Four status lights sit between the upper and lower port of a two-high transceiver cage, but their LEDs are on the board behind it. This part carries the light forward. Take the cage's mouth, its centreline and the board's top as datum. The indicator windows are 1.85 and 4.65 mm to either side, 13.2 mm up, in a face that ends 0.25 mm behind the mouth. The way there is a passage 11.2 mm wide and 2.3 mm high from 37 to 56 mm, entered from behind through a slot of 11.4 x 2.6 mm in the rear wall, which ends at 56.25 mm. The LEDs, low surface-mount types, lie at 63 mm, straight behind their windows. For mounting, the 1.6 mm board has two 1.5 mm holes at 58.5 mm, 7.6 mm to either side, with 5 mm free beneath. The next cage is 21.25 mm away; 32,000 a year are used.

Clear flame-retardant polycarbonate, injection moulded, gives all four pipes in one piece. Each is a bar 1.5 mm wide and 2 mm high that starts 0.25 mm behind the indicator face. At the rear a 45 degree face turns the light: polycarbonate reflects totally beyond about 39 degrees, so no mirror coating is needed. A leg runs down and ends 1.4 mm above the board, to leave room for the LED.

Two thin cross bars tie the pipes together. They stay within the bars' width and height, so the whole comb slides in through the rear slot. This is done before the cage is pressed onto the board, since the pegs reach 3.3 mm below the board's top; they then enter their holes from above, together with the cage's pins. A third bar, 18.2 mm wide, lies outside the cage and carries two posts.

The posts end in 1.3 mm pegs for the board's holes. As moulded, the pegs stand 1.7 mm out below; heat turns that length into heads 2.4 mm wide and 0.5 mm high. Legs and posts taper, to leave the mould.

CAD program (CadQuery, mm):

```python
"""SFP light pipe; x = 0 on the cage's centreline, y = 0 at its mouth, z = 0 lies 7.6 below the board's top."""

import cadquery as cq

BOARD_Z, BOARD_T = 6, 1.6
TOP = BOARD_Z + BOARD_T
CAGE_Z = 8.3
CAGE_T = 0.25
SFP_H = 8.95
DIVIDER_H = 6.6
STACK_H = 2 * SFP_H + DIVIDER_H
STACK_L = 56
STACK_Z = CAGE_Z + CAGE_T + STACK_H / 2
ARROW_X = (-4.65, -1.85, 1.85, 4.65)
PEG_D = 1.5
STAKE_D, STAKE_HEAD = PEG_D - 0.2, (2.4, 0.5)
SFP_PIPE = (1.5, 2)
POST_X = 7.6
POST_Y = 2.5
LEG_Y = 7
UP = (True, True, False)


def about(middle, size):
    return middle - size / 2, middle + size / 2


def pipe_posts(length):
    return [(x, length + POST_Y) for x in (-POST_X, POST_X)]


def light_pipe(xs, w, h, front, length, staked):
    """Bars run back from the indicators, and turn down at a mirror of 45 degrees onto the board's LEDs."""
    low, high, (near, far) = *about(STACK_Z, h), about(length + LEG_Y, h)
    posts = pipe_posts(length)

    pipe = cq.Workplane("XY", origin=(0, length + POST_Y, low)).box(2 * POST_X + 3, 3, 1.6, centered=UP)
    for x in xs:
        bar = (
            cq.Workplane("YZ", origin=(x - w / 2, 0, 0))
            .polyline([(front, low), (far, low), (near, high), (front, high)])
            .close()
            .extrude(w)
        )
        pipe = pipe.union(bar)
    for y in (9, length - 8):
        pipe = pipe.union(cq.Workplane("XY", origin=(0, y, low)).box(xs[-1] - xs[0], 1.5, 1.2, centered=UP))

    legs = (
        cq.Workplane("XY", origin=(0, 0, low))
        .pushPoints([(x, length + LEG_Y) for x in xs])
        .rect(w, h)
        .extrude(TOP + 1.4 - low, taper=0.7)
    )
    pipe = pipe.union(legs)

    for x, y in posts:
        pipe = pipe.union(cq.Workplane(obj=cq.Solid.makeCone(1.15, 1.35, low - TOP, cq.Vector(x, y, TOP))))

    # the pegs' ends are melted into heads under the board
    head_d, head_h = STAKE_HEAD if staked else (STAKE_D, STAKE_HEAD[1] * (STAKE_HEAD[0] / STAKE_D) ** 2)
    pegs = cq.Workplane("XY", origin=(0, 0, BOARD_Z)).pushPoints(posts).circle(STAKE_D / 2).extrude(BOARD_T)
    heads = cq.Workplane("XY", origin=(0, 0, BOARD_Z - head_h)).pushPoints(posts).circle(head_d / 2).extrude(head_h)
    return pipe.union(pegs).union(heads)


staked = True

result = light_pipe(ARROW_X, *SFP_PIPE, 0.5, STACK_L, staked)
```
